- Carries an action camera above a drone's roof on four rubber balls.
- Datum: centre of the ball pattern, on the platform's underside; y forward.
- Balls: 12 mm across, at (±18, ±15). Their upper necks are 6.5 mm in diameter, made for a 2 mm plate, and are pulled through it.
- Camera body: 35 wide, 52 long, 18 high, 40 g, centred at y −2. It sits on a sticky foam pad, 25 × 30 mm.
- A small plug enters the camera's underside at (0, −20), and its lead drops to the roof.
- Up to 250 g of other equipment may ride here too. At 2 g that makes 5.7 N in all.
- Dry air, sun.
- Quantity: 30 a year.

The balls' necks settle the thickness: 2 mm. With 5.7 N spread over four points, a flat PETG plate needs no ribs, and it prints flat without supports.

The plate is 36 × 44 mm, larger than the foam pad on every side. The balls lie on its long edges, so each hole gets a round ear 13 mm across, which leaves 3.25 mm of plastic round the neck for pulling the rubber through. Over the ears it is 49 mm wide.

An 8 mm wide notch comes in 6 mm from the rear edge, under the camera's socket. Being open, it lets the camera come off with its lead still plugged in.

CAD program (CadQuery, mm):

```python
"""Camera platform."""

import cadquery as cq

SIDES = (1, -1)  # right, left


def paired(points):
    """Each place on the right, and its twin on the left."""
    return [(side * p[0], *p[1:]) for p in points for side in SIDES]


PLATE_T = 2
DAMPER_D = 12
DAMPER_NECK = 6.5
CAMERA_DAMPERS = paired([(18, 15), (18, -15)])
CAMERA_LEAD_Y = -20

x, y = CAMERA_DAMPERS[0]
platform = (
    cq.Workplane("XY")
    .rect(2 * x, 2 * y + 14)
    .extrude(PLATE_T)
    .pushPoints(CAMERA_DAMPERS)
    .circle(DAMPER_D / 2 + 0.5)
    .extrude(PLATE_T)
    .pushPoints(CAMERA_DAMPERS)
    .circle(DAMPER_NECK / 2)
    .cutBlind(PLATE_T)
    .pushPoints([(0, CAMERA_LEAD_Y - 2)])  # notch for the camera's plug
    .slot2D(12, 8, 90)
    .cutBlind(PLATE_T)
)

result = platform
```
